- One of two equal side plates that join the upright strut of a drone's leg to the runner it stands on.
- Datum: the runner's axis, below the middle of the strut.
- Runner and strut are both 10 mm wide between the plates, with flush flanks.
- M3 bolts cross the runner 28 mm to each side of the strut's centre line, on the runner's axis.
- M3 bolts cross the strut 22 and 48 mm above that axis.
- The runner's underside is 10 mm below its axis, and nothing may hang lower.
- Load: a landing on the runner's tip puts 37 N m into the joint, in the plane of the plates. The pair shares it.
- Vertical load goes straight from strut to runner.
- Outdoor use on grass and gravel, 40 a year.

Four bolt positions in one plane suggest a flat plate, so I laser-cut it from 2 mm 6061-T6 sheet, with no bends.

The two strut bolts are only 26 mm apart and are the hardest worked. Each plate's half of the 37 N m loads them with 18,500 / 26 = 712 N. On 3 × 2 mm of bearing area that is 119 MPa, which 6061-T6 carries.

The outline is the triangle through the outer three holes, grown by 8 mm. That leaves at least 6.3 mm of metal round each 3.4 mm hole and keeps the lower edge 2 mm above the runner's underside. At the lower strut bolt the plate is still 49 mm wide, and bending there is only about 23 MPa. The rounded corners don't catch in grass. The plate is symmetrical, so the same piece serves both flanks.

The part in CadQuery (millimetres):

```python
"""Skid gusset."""

import cadquery as cq

SHEET = 2
M3_CLEAR = 3.4
GUSSET_SKID, GUSSET_STRUT, GUSSET_R = 56, (22, 48), 8  # bolts about the skid's axis
GUSSET_HOLES = [(-GUSSET_SKID / 2, 0), (GUSSET_SKID / 2, 0), *((0, z) for z in GUSSET_STRUT)]


result = (
    cq.Workplane("XY")
    .polyline([*GUSSET_HOLES[:2], GUSSET_HOLES[-1]])
    .close()
    .offset2D(GUSSET_R)
    .extrude(SHEET)
    .faces(">Z")
    .workplane(origin=(0, 0, 0))
    .pushPoints(GUSSET_HOLES)
    .hole(M3_CLEAR)
)
```
